A desk's case needs a lid-like top panel that ties its two sides together and receives the bolt of the drawer beneath. Measured from the panel's front edge and the case's middle, the sides are 18 mm thick, have their outer faces at 553 mm, and run back to 297 mm. A 6 mm back closes the case, flush with the rear, and rises 15.8 mm above the panel's underside. The lock's bolt is 22 mm wide and 4 thick, centred 24.5 mm behind the front edge, and rises 7.5 mm above the underside. Someone may tug the locked drawer with 50 N. A 25 mm high moulding will cover the front and side edges. The upper face shows, in a room at 35 to 65 % humidity. We build 24 desks a year.

Plywood with a walnut face keeps its size through the seasons, so it can be fixed rigidly to both sides. The panel is 1,106 x 297 mm and 25 thick, as high as the moulding that hides its edges. The upper face is varnished.

All the routing is in the underside. The bolt's mortise is 30 x 8 mm and 11 deep. That gives the bolt 4 mm of side play at each end and 3.5 mm over its tip, and leaves 20.5 mm of wood in front to take the tug. A rebate along the rear, 6 mm wide and 16 high, takes the back and hides its upper edge from above.

Six holes for 8 mm dowels, three over each side, are drilled 15 mm deep and so stay clear of the show face. Three pilots in the rebate's shoulder take screws through the back.

The part in CadQuery (millimetres):

```python
"""Top. Its underside is at z = 0, its front edge at y = 283 and its rear edge at y = 580."""

import cadquery as cq

OUT_X = 553
DEPTH = 580
BAND = 25
PANEL_T = 18
BACK_T = 6
BACK_RISE = 16
BACK_Y = DEPTH - BACK_T
CORNER = 3.5
OVER = 8  # an open cut runs this far past the edge
PILOT = 0.7  # of a wood screw's diameter
DOWEL_D, DOWEL_L = 8, 30
CHEEK_R = 283
PIVOT_Y = CHEEK_R
FRONT_T = 20
LOCK_T = 9
BOLT_W = 22
BOLT_T = 4
THROW = 9
BOLT_DEPTH = THROW + 2

DOWEL_X = OUT_X - PANEL_T / 2
TOP_DOWELS = (336, 432, 528)
BACK_SCREW_XS = (-450, 0, 450)
BACK_SCREW_Z = 9

back_rebate = (
    cq.Workplane("XY", origin=(0, BACK_Y, 0))
    .box(2 * (OUT_X + OVER), BACK_T + OVER, BACK_RISE, centered=(True, False, False))
)

bolt_mortise = (
    cq.Workplane("XY", origin=(0, PIVOT_Y + FRONT_T + LOCK_T / 2, 0))
    .box(BOLT_W + 8, BOLT_T + 4, BOLT_DEPTH, centered=(True, True, False))
    .edges("|Z")
    .fillet(CORNER)
)

dowel_holes = (
    cq.Workplane("XY")
    .pushPoints([(s * DOWEL_X, y) for s in (-1, 1) for y in TOP_DOWELS])
    .circle(DOWEL_D / 2)
    .extrude(DOWEL_L / 2)
)

back_pilots = (
    cq.Workplane("XZ", origin=(0, BACK_Y, 0))
    .pushPoints([(x, BACK_SCREW_Z) for x in BACK_SCREW_XS])
    .circle(PILOT * 3 / 2)
    .extrude(20)
)

top = (
    cq.Workplane("XY", origin=(0, PIVOT_Y, 0))
    .box(2 * OUT_X, DEPTH - PIVOT_Y, BAND, centered=(True, False, False))
    .cut(back_rebate)
    .cut(bolt_mortise)
    .cut(dowel_holes)
    .cut(back_pilots)
)

result = top
```
